- The rear half of the outer skin round a robot's base. It hides the running gear and holds distance sensors.
- Datum: the robot's centre line at floor level; the rear is +y.
- It meets the front half at y = 0 and continues its outside: radius 251 mm at height 94, 249 mm at 279, then a rounded shoulder in to a round mouth of radius 221 mm at 290.
- The front half has a rebate along each seam, from height 104 to 262: 3.3 mm deep, starting 1.7 mm under the skin.
- Steel tabs face the rear at y = 200. Their M4 threads at x = ±128, heights 124 and 205, are free for this part.
- A battery hatch, 225 mm wide with R10 corners, reaches from the lower edge to height 228.
- Four sensors at height 246, at 120 and 165 degrees from the front on both sides. Each has two rubber sleeves for 20 mm holes, 32 mm apart.
- Decks inside have a radius of 242 mm at height 100 and 241 mm at 264.
- Knocks from shoes and luggage. 1,500 a year.

A large visible skin with built-in fixings is worth a mould at this volume. I use white ABS with a 3.5 mm wall, which leaves about 5 mm to the decks inside. The mould opens toward the rear.

Along each seam a tongue 1.5 mm thick and 3 mm long enters the front half's rebate. From height 105 to 261 it hides any gap and keeps this half from standing proud. It holds one way only: the rebate is open toward the inside, so a knock or a warped moulding can set this half's edge behind the front skin. I check that step on the first mouldings. Four sunken wells reach in to the tabs. Their 3 mm floors take M4 screws through 5.2 mm holes, which absorb the scatter of a moulding this size.

The hatch's opening is 0.6 mm larger all round at the skin, and 0.9 mm at the wall's inner face. It breaks through the lower edge, so a 7 mm rib at height 145 stiffens the remaining sides.

The eight sensor holes lie at an angle to the mould's pull. They are drilled afterwards, which avoids slides in the tool. Near the seams the mouth runs out straight, 4 degrees off the pull, so the mould's halves shut on a taper instead of scraping. The faces of the hatch's opening and of the lower edge slope by 0.3 mm across the 3.5 mm wall. Parallel to the pull, they would scuff as the part leaves the mould. Both open inward, so the lower edge stays level with the front half's in the skin. Toward the seams the wall itself turns along the pull, and the lower edge's slope fades out there, as the skin's does. The tool is polished along the pull at those ends.

CAD program (build123d, mm):

```python
"""Rear base shell."""

import functools
import math
from build123d import *

WALL = 3.5
DRAFT = 1
SHUT_OFF = 4  # near the seams the mouth's edge leans so far off the pull, so that the mould's halves shut on a taper
EDGE_DRAFT = 5  # the faces of the hatch's opening and of the lower edge lean so far, 0.3 across the wall
SEAM = 0.6
BASE_R0, BASE_R1, BASE_MOUTH_R = 251, 249, 221
BASE_Z0, SHOULDER_Z, SLIT_Z = 94, 279, 290
BASE_LAP = (104, 262)
SONAR_Z = 238
SONAR_PITCH = 32
SLEEVE_D = 20
SONARS = ((0, SONAR_Z), *[(bearing, SONAR_Z + 8) for bearing in (120, 165, -165, -120)])  # bearing and height
HATCH_W, HATCH_Z1 = 225, 228
BASE_RIB_Z = 145
BASE = ((0, 40), (BASE_R0 + 0.6, 40), (BASE_R1, SHOULDER_Z, 16), (2 * BASE_MOUTH_R - BASE_R1, 2 * SLIT_Z - SHOULDER_Z), (0, 2 * SLIT_Z - SHOULDER_Z))


def pairs(*spots):
    """Each spot and its mirror image across the middle plane."""
    return [(side * x, *rest) for x, *rest in spots for side in (1, -1)]


def polar(r, bearing):
    return r * math.sin(math.radians(bearing)), -r * math.cos(math.radians(bearing))


LOOSE = 5.2  # M4 holes that take up the scatter of large mouldings and of bends
BASE_TAB_Y = 200
REAR_X = 128
BASE_LOW_Z = 124
BASE_HIGH_Z = 205
WELL_D = 10
WELL_FLOOR = 3
REAR_BASE_FIX = pairs((REAR_X, BASE_TAB_Y, BASE_LOW_Z), (REAR_X, BASE_TAB_Y, BASE_HIGH_Z))
X, Y, Z = Vector(1, 0, 0), Vector(0, 1, 0), Vector(0, 0, 1)
SLOPE = math.tan(math.radians(DRAFT))
EDGE_SLOPE = math.tan(math.radians(EDGE_DRAFT))


def base_r(z):
    (r0, z0), (r1, z1, _) = BASE[1:3]
    return r0 + (r1 - r0) * (z - z0) / (z1 - z0)


def facing(at, way):
    """The place of a piece whose own z points that way."""
    way = Vector(way)
    return Plane(at, x_dir=Y if abs(way.X) > 0.999 else X - way * way.X, z_dir=way).location


def revolved(*rows):
    """A solid about z from an outline of (radius, height) or (radius, height, corner radius)."""
    with BuildPart() as part:
        with BuildSketch(Plane.XZ) as outline:
            Polygon(*[row[:2] for row in rows], align=None)
            for r, z, corner in (row for row in rows if len(row) == 3):
                fillet(outline.vertices().sort_by_distance((r, z, 0))[0], corner)
        revolve(axis=Axis.Z)
    return part.part


@functools.cache
def form(rows, inset=0):
    """The solid of a skin's outline, or of the same outline set in by a wall."""
    points = [Vector(*row[:2]) for row in rows]
    normals = [Z.cross(b - a).normalized() for a, b in zip(points, points[1:])]
    moved = [p + (m + n) * (inset / (1 + m.dot(n))) for p, m, n in zip(points, normals[:1] + normals, normals + normals[-1:])]
    return revolved(*[(p.X, p.Y, *[corner - inset for corner in row[2:]]) for p, row in zip(moved, rows)])


def block(x, y, z):
    """A box between three pairs of limits."""
    return Solid.make_box(*(max(v) - min(v) for v in (x, y, z)), Plane((min(x), min(y), min(z))))


def rod(at, way, d, length):
    return Solid.make_cylinder(d / 2, length, Plane(at, z_dir=way))


def peg(at, way, d, length=90):
    """A boss or core pin that widens by the draft as it goes."""
    return Solid.make_cone(d / 2, d / 2 + length * SLOPE, length, Plane(at, z_dir=way))


def cross_holes(spots, d, way=Y):
    """Holes through the floors of the screw wells."""
    add([rod(Vector(spot) - way * 5, way, d, 10) for spot in spots], mode=Mode.SUBTRACT)


ACROSS = (-300, 300)


def lap(radius, z0, z1, outer, inner, depth):
    """The strips along both side seams, between two depths under the skin."""
    with BuildPart() as part:
        with BuildSketch(Plane.XZ):
            Polygon((radius(z0) - inner, z0), (radius(z0) - outer, z0), (radius(z1) - outer, z1), (radius(z1) - inner, z1), align=None)
            mirror(about=Plane.YZ)
        extrude(amount=depth)
    return part.part


def tongues(radius, z0, z1):
    return lap(radius, z0 + 1, z1 - 1, 1.9, WALL - 0.1, 3)


def hoop_rib(radius, z, end):
    """Stiffens a half shell, and ends short of the seams."""
    root = radius(z) - WALL
    return revolved((root - 7, z - 0.7), (root + 1, z - 1.05), (root + 1, z + 1.05), (root - 7, z + 0.7)) & block(ACROSS, (end * 60, end * 300), (0, 1000))


def well_pockets(spots):
    return [peg(Vector(spot) + Y * WELL_FLOOR, Y, WELL_D) for spot in spots]


def screw_wells(rows, spots):
    """Sunken screw seats from the rear wall in to the tabs."""
    for spot in spots:
        add(peg(spot, Y, WELL_D + 4.4) & form(rows, WALL / 2))
    add(well_pockets(spots), mode=Mode.SUBTRACT)
    cross_holes(spots, LOOSE)


def sonar_places():
    """The mouth of each transducer, looking in."""
    return [Rot(0, 0, a) * facing((side * SONAR_PITCH / 2, 0.7 - base_r(z), z), Y) for a, z in SONARS for side in (1, -1)]


def opening(r, z0, z1):
    """A round opening through both half shells, whose edge runs out straight to each seam."""
    with BuildPart() as part:
        with BuildSketch(Plane.XY.offset(z0)):
            with BuildLine():
                for middle in (0, 180):
                    ThreePointArc(*[polar(r, middle + side * (90 - SHUT_OFF)) for side in (-1, 0, 1)])
                    Polyline(polar(r, middle + 90 - SHUT_OFF), polar(r / math.cos(math.radians(SHUT_OFF)), middle + 90), polar(r, middle + 90 + SHUT_OFF))
            make_face()
        extrude(amount=z1 - z0, dir=Z)
    return part.part


@functools.cache
def base_room():
    return form(BASE, WALL) + opening(BASE_MOUTH_R, 100, 400)


def under_edge():
    """What lies under the lower edge, which rises inward from the skin."""
    edge_z = lambda r: BASE_Z0 + EDGE_SLOPE * (base_r(BASE_Z0) - r)
    return revolved((200, 50), (300, 50), (300, edge_z(300)), (200, edge_z(200)))


def hatch_opening():
    """Clears the hatch by the seam at the skin, and widens inward. Its top is bowed, so that it comes out level on the round skin."""
    half, top = HATCH_W / 2 + SEAM, HATCH_Z1 + SEAM
    growth = lambda x, z: EDGE_SLOPE * (math.sqrt(base_r(z) ** 2 - x ** 2) - BASE_TAB_Y)  # from the skin in to the tabs
    upper, lower = growth(half, top), growth(half, 0)
    with BuildPart() as part:
        with BuildSketch(Plane((0, BASE_TAB_Y, 0), x_dir=-X, z_dir=Y)) as outline:
            with BuildLine():
                ThreePointArc((-half - upper, top + upper), (0, top + growth(0, top)), (half + upper, top + upper))
                Polyline((half + upper, top + upper), (half + lower, 0), (-half - lower, 0), (-half - upper, top + upper))
            make_face()
            fillet(outline.vertices().group_by(Axis.Y)[-1], 13)  # shrinks to follow the hatch's R10 at the skin
        extrude(amount=60, taper=EDGE_DRAFT)
    return part.part


drilled = True

with BuildPart() as part:
    add(form(BASE))
    add(base_room(), mode=Mode.SUBTRACT)
    add(hoop_rib(base_r, BASE_RIB_Z, 1))
    add(block(ACROSS, (0, 300), (BASE_Z0 - 5, 300)), mode=Mode.INTERSECT)
    add(under_edge(), mode=Mode.SUBTRACT)
    add(tongues(base_r, *BASE_LAP))
    add(hatch_opening(), mode=Mode.SUBTRACT)
    screw_wells(BASE, REAR_BASE_FIX)
    if drilled:
        add([at * rod((0, 0, -5), Z, SLEEVE_D, 15) for at in sonar_places()[2:]], mode=Mode.SUBTRACT)

result = part.part
```
